Two folding blades swing on pins in a drone's propeller hub. Each pin is fixed in the hub at its lower end. This part holds the upper ends, so that the pins don't bend outwards.

From the rotor's axis:
- Pins at 34 mm on opposite sides. Each ends in a 7.97 mm spigot, 2.7 mm high, above a 9.4 mm shoulder, with an M5 thread for a button-head screw.
- The hub's round boss, 38 mm across, is level with the shoulders. Four M4 screws on a 27 mm circle pass through it.

A blade pulls outwards with 2.1 kN at 4500 rpm, and about half of that reaches the upper end. The blades' eyes below are 20 mm across and turn freely. Both sides must weigh the same. Spray mist and dust. 2,000 a year.

About 1.05 kN at each pin, all in one plane, suits a flat plate. I take 3 mm 6061-T6, laser-cut. The two pin holes are left out of that cut and are drilled and reamed to 8 mm in a jig, because a laser edge is too rough to locate a 7.97 mm spigot.

The thickness follows from the pin. The spigot is 2.7 mm high, so it ends 0.3 mm below the top face, and the M5 screw clamps the plate on the shoulder instead of bottoming on the pin.

The outline wraps a 40 mm circle in the middle and 26 mm circles round the pins. Beyond each hole 9 mm of metal remains. Two shear planes of 9 x 3 mm carry 1050 / 54 = 19 MPa.

Four 4.5 mm holes take the hub screws, and a 12 mm hole opens the centre. The shape is the same on both sides of the axis, which keeps the balance.

The model, in OpenSCAD:

```openscad
// Hub plate.

$fn = 96;
eps = 0.01;

CLEAR_4 = 4.5;
PIVOT_R = 34;
HUB_BOSS_R = 19;
HUB_END_R = 13;
HUB_PLATE_T = 3;
HUB_SCREWS = [for (k = [0:3]) 13.5 * [cos(45 + 90 * k), sin(45 + 90 * k)]];
PIVOT_SPIGOT = 8;

PIVOTS = [[PIVOT_R, 0], [-PIVOT_R, 0]];

module hub_outline() {
    hull() {
        circle(HUB_BOSS_R + 1);
        for (p = PIVOTS)
            translate(p) circle(HUB_END_R);
    }
}

module hole(r) {
    translate([0, 0, -eps])
        cylinder(r = r, h = HUB_PLATE_T + 2 * eps);
}

module plate() {
    difference() {
        linear_extrude(HUB_PLATE_T) hub_outline();
        hole(6);
        for (p = HUB_SCREWS)
            translate(p) hole(CLEAR_4 / 2);
        for (p = PIVOTS)
            translate(p) hole(PIVOT_SPIGOT / 2);
    }
}

plate();
```
